In five drives of a robot hand a hardened worm needs a bearing at its motor end that also takes its thrust. The worm's end play must be set at assembly, to about 0.03 mm.

Positions are along the worm's axis, z = 0 opposite the wheel's axis, motor at −z:
- Worm: 3 mm journal from z = −6.2 to −2.9, then a thrust collar 5.4 across; 790 N toward −z.
- Housing: bore 9.5 H7 from the worm down to z = −7.3, then a thread M10 × 0.5 to z = −9.8, where the gearmotor's pilot begins.
- The motor's 4 mm shaft comes in as far as z = −6.4.
- The wheel beside it has a rim radius of 7.5 mm, 10.5 mm from the worm's axis.
- Reached only from the motor's side, before the motor is fitted.
- Greased, one million grasps; 10,000 a year.

One turned piece can be journal bearing, thrust bearing and adjuster. Phosphor bronze runs well on hardened steel, and bar turning suits a round part.

The M10 × 0.5 thread sets the end play: screw in until the worm binds, then back off 20°, which is 0.5 × 20 / 360 = 0.028 mm. Nothing in the nut's shape holds that setting, and 20° back in would use it up, 20° further out double it, so thread lock goes on the thread before the nut is screwed in, and is kept off the bore and the nose. A thread centres poorly, so a 9.48 mm pilot in the reamed bore does that, over 2.3 mm of length.

From the pilot the nut tapers to a nose 6.2 mm across, which passes the wheel's rim and meets the worm's collar at z = −2.9. The bore is 3.03 mm down to z = −6, then opens to 4.6 mm for the motor's shaft. About 1.5 mm of full thread carries 790 N at 790 / (π × 9.5 × 1.5) = 18 MPa. A slot 1.2 mm wide and 0.8 deep across the end takes the driver.

The part in FreeCAD (millimetres):

```python
"""Worm nut."""

import FreeCAD as App
import Part
from FreeCAD import Vector

RUN = 0.03
LEAD_IN = 0.3  # the chamfer at the mouth of the journal's bore, in the nose
JOURNAL_D = 3
THRUST_Z = -2.9
WORM_ROOM_D = 9.5
NUT_D = 10
NUT_Z = (-9.6, -7.6, -5)
NUT_NOSE_D = 6.2
NUT_ROOM = (4.6, -6)
PILOT_PLAY = 0.02
DRIVER_SLOT = (1.2, 0.8)
pilot = NUT_Z[2]
reach = 0

end, thread, bore, room, guide = NUT_Z[0] - reach, NUT_Z[1] - reach, (JOURNAL_D + RUN) / 2, NUT_ROOM[0] / 2, (WORM_ROOM_D - PILOT_PLAY) / 2
run_in = NUT_D / 2 - guide
points = [(room, end), (guide, end), (NUT_D / 2, end + run_in), (NUT_D / 2, thread - run_in), (guide, thread), (guide, pilot), (NUT_NOSE_D / 2, THRUST_Z),
          (bore + LEAD_IN, THRUST_Z), (bore, THRUST_Z - LEAD_IN), (bore, NUT_ROOM[1]), (room, NUT_ROOM[1])]
profile = Part.Face(Part.makePolygon([Vector(x, 0, z) for x, z in points + points[:1]]))
nut = profile.revolve(Vector(0, 0, 0), Vector(0, 0, 1), 360)
slot = Part.makeBox(DRIVER_SLOT[0], 2 * NUT_D, 2 * DRIVER_SLOT[1],
                    Vector(-DRIVER_SLOT[0] / 2, -NUT_D, end - DRIVER_SLOT[1]))
nut = nut.cut(slot)

result = nut
Part.show(result)
```
